- Foot of a corner post: lifts the post 19 mm off an electronics deck.
- Datum: centre of the foot on the deck, z up.
- Deck, 1.59 mm thick: countersunk 3.3 mm holes at x ±7, for 4-40 flat-head screws 7.94 mm long overall. The deck's corner is at x 12, y 9.5.
- On top, at the centre: an insulating washer, 9.5 mm across, with a locating spigot 5.9 mm across and 1.5 mm long below it.
- A loose 4-40 screw, 2.85 mm across, runs down the centre through everything. Bent parts above may set it 0.4 mm off.
- Load: 100 N down, plus the screws' clamping.
- Up to 95 °C.
- Four a year.

This is a plain compression piece, so I mill it from 6061-T6 bar as a 24 x 19 x 19 mm block. Its sides finish flush with the deck's corner.

Two tapped holes at x ±7 fix it to the deck, so it stays put when the post comes off. The screws enter 7.94 - 1.59 = 6.35 mm. The thread is 7.5 mm deep in a 10 mm drilling, so they cannot bottom.

The centre hole is 3.8 mm, which gives the long screw nearly 0.5 mm of float all round. About 3.7 mm of metal remains between it and each thread.

The washer's seat is 6 mm across and 2 mm deep. That leaves 0.05 mm round the spigot and 0.5 mm below it, so the washer rests on its flange. A 0.3 mm chamfer leads the spigot in.

The model, in FreeCAD:

```python
"""Spacer block."""

import FreeCAD as App
import Part
from FreeCAD import Vector

SCREW_D = 2.845
TAP_DRILL = 2.25
FLOAT_HOLE = 3.8
LEAD_IN = 0.3
BLOCK_W, BLOCK_L, BLOCK_H = 24, 19, 19
BLOCK_SCREW, BLOCK_TAP_DEPTH, BLOCK_DRILL_DEPTH = 7, 7.5, 10  # a short screw each side of the long one
THERMAL_SEAT_D = 6
THERMAL_SEAT_H = 2

block = Part.makeBox(BLOCK_W, BLOCK_L, BLOCK_H, Vector(-BLOCK_W / 2, -BLOCK_L / 2, 0))
block = block.cut(Part.makeCylinder(FLOAT_HOLE / 2, BLOCK_H))
block = block.cut(
    Part.makeCylinder(THERMAL_SEAT_D / 2, THERMAL_SEAT_H, Vector(0, 0, BLOCK_H - THERMAL_SEAT_H))
)
seat_rim = [
    e for e in block.Edges
    if isinstance(e.Curve, Part.Circle) and abs(e.CenterOfMass.z - BLOCK_H) < 1e-4
]
block = block.makeChamfer(LEAD_IN, seat_rim)
for x in (-BLOCK_SCREW, BLOCK_SCREW):
    block = block.cut(Part.makeCylinder(SCREW_D / 2, BLOCK_TAP_DEPTH, Vector(x, 0, 0)))
    block = block.cut(Part.makeCylinder(TAP_DRILL / 2, BLOCK_DRILL_DEPTH, Vector(x, 0, 0)))

result = block
Part.show(result)
```
